Inside an electric cylinder, a hollow rod slides back and forth over a turning ball screw. The screw's free tip carries a small ball bearing. A part is needed between this bearing and the rod, to keep the tip centred.
- Bearing: 13 mm outside, 5 mm wide. Its outer ring must stand still, and the part has to stay on it through every stroke.
- Ahead of the bearing sits a 9 mm clip that turns with the screw. Behind it the shaft is 8 mm thick for 3 mm, then 16 mm.
- Rod: honed and greased steel bore, 18 mm.
- Motion: 500 mm/s, for 5,000 km in all.
- Load: no more than the screw's own weight, about 5 N.
- Air: the rod is closed at its front, so air must get past the part freely.
- Yearly need: 600.

Rod and screw move in two ways at once. The bearing takes the turning, so this sleeve only has to slide. Acetal runs well on greased steel under such a light load, and 600 a year are turned from bar without paying for a mould.

The outside is 17.9 mm, which leaves 0.05 mm per side in the bore. A 5.1 mm wide pocket holds the bearing between two lips of 12 mm bore. The lips overlap the outer ring by 0.5 mm and clear the turning clip by 1.5 mm. At 8.1 mm overall, the sleeve ends about 1.4 mm short of the thick part of the screw.

A 3 mm slit lets the sleeve spring open over the bearing. To come off again, its lips would have to open by 1 mm, but the rod's bore allows only 0.1 mm. No other fastening is needed.

The slit is also the air passage. At full speed the air moves through it at about 254 x 0.5 / 7.4 = 17 m/s, which costs hardly any pressure.

CAD program (CadQuery, mm):

```python
"""Tip sleeve. Sprung over the tip bearing, it stands still and the greased rod slides on it; air passes through its slit."""

import cadquery as cq

EDGE = 0.5
ROD_BORE = 18
BODY = 64
TIP_BEARING = (6, 13, 5)
SLEEVE, SLEEVE_LIP, SLEEVE_GAP = (12, ROD_BORE - 0.1, 8.1), 1.5, 3


def ring(inside, outside, length, edge=0):
    p = cq.Workplane("XY").circle(outside / 2).circle(inside / 2).extrude(length)
    if edge:
        p = p.faces("<Z or >Z").edges().chamfer(edge)
    return p


def slit(width):
    """Splits a ring on its far side."""
    return cq.Workplane("XY").box(BODY, width, BODY, centered=(False, True, True))


bearing_seat = (
    cq.Workplane("XY", origin=(0, 0, SLEEVE_LIP))
    .circle(TIP_BEARING[1] / 2)
    .extrude(SLEEVE[2] - 2 * SLEEVE_LIP)
)

result = ring(*SLEEVE, EDGE).cut(bearing_seat).cut(slit(SLEEVE_GAP))
```
